Each intermediate gear in our tank gearbox needs an axle that turns with it. Measured from the inner plate's gear side:

- Gear: one piece, 3.00 mm reamed bore, hub from 2.65 to 17.35 mm
- Bushes: 3 mm bore with a 0.3 mm chamfer toward the gear, from -3.7 to 2.5 mm and from 17.5 to 22.1 mm. Pressing may close a bore by 0.03 mm.

Drive torque goes from wheel to pinion through the gear itself, so the axle only has to turn with it against bush friction. At stall the worst journal carries 250 N. The fastest axle turns at 2,830 rpm, oiled. One design serves all places: six a set, 120,000 a year.

With no drive torque to carry, the axle is a plain pin in bending. At the end of its knurled seat the 250 N acts about 2.75 mm away: 688 Nmm / 2.44 mm³ = 282 MPa. Hardened 23MnB4 takes that and resists wear in the brass.

At 120,000 a year I cut and point it from wire, roll the knurl, harden it and grind the journals centreless. It is 23 mm long, centred on the hub, so 4 mm lies in each bush, 3.4 mm of it clear of chamfers, at about 25 MPa. The journals are 2.92 mm, which leaves at least 0.05 mm of play.

The knurled seat measures 3.06 mm over its crests and bites into the 3.00 mm bore. It is 13.5 mm long and stops 0.6 mm inside each end of the hub, so the crests can't reach a bush. Both ends are alike, so it can't be fitted the wrong way round.

CAD program (build123d, mm):

```python
"""Axle. Two journals and a knurled gear seat, about its middle."""

from build123d import *

PLAY = 0.08  # running clearance, taken off the shaft; a bush closes by up to 0.03 as it is pressed in
AXLE_KNURL = 0.06
LEAD = 0.3  # lead-in chamfer
LONG_BUSH = (3, 5, 3.7, 6.5, 2.5)  # axles, inner plate
AXLE_D = LONG_BUSH[0]
AXLE_L, AXLE_SEAT_L = 23, 13.5  # the knurled seat runs nearly the hub's whole length

with BuildPart() as axle:
    Cylinder((AXLE_D - PLAY) / 2, AXLE_L)
    chamfer(axle.edges().filter_by(GeomType.CIRCLE), LEAD)
    Cylinder((AXLE_D + AXLE_KNURL) / 2, AXLE_SEAT_L)

result = axle.part
```
